A generator set's fuel tank stands in a steel basin on a concrete pad. We need the support that carries the basin's floor at each foot of the tank.

Take the pad's surface and the middle of the basin as datum. The floor is 3 mm steel plate with its underside 10 mm above the pad. The basin's side plates have their inner faces 551 mm either side of the middle, and the support is to reach both. Above the floor, the tank's foot stands on two thin legs, 53.5 mm either side of your centre line and 1,000 mm long.

With a full tank the worst support carries 8 kN, evenly along its length. It sits outdoors, in wet and dirt, for the life of the set. We build 300 sets a year with four supports each, so 1,200.

The gap is only 10 mm, so a folded section has no depth to work with. A solid flat fills it and passes the load straight to the pad. I cut it from 10 mm S235 plate by laser, 1,102 mm long to meet both side plates, and weld it to the floor.

The width is my choice. The tank's legs land 53.5 mm from the centre line, so a bar right under them would be over 110 mm wide. With 50 mm, each leg stands 28.5 mm outside the edge and the floor must bridge that. Each leg brings 4 N per mm of length: 6 × 4 × 28.5 / 3² = 76 MPa in the floor, which mild steel carries easily. The pad sees 8,000 / (1,102 × 50) = 0.15 MPa. So 50 mm is enough, at less than half the steel. It needs no holes or bends, and is painted with the basin.

CAD program (CadQuery, mm):

```python
"""Floor bearer."""

import cadquery as cq

HALF = 635  # half the width of tank, skid and housing
TANK_FLANGE = 84
BASIN_HALF = HALF - TANK_FLANGE
FLOOR_Z = 10

bearer = cq.Workplane("XY").rect(2 * BASIN_HALF, 50).extrude(FLOOR_Z)

result = bearer
```
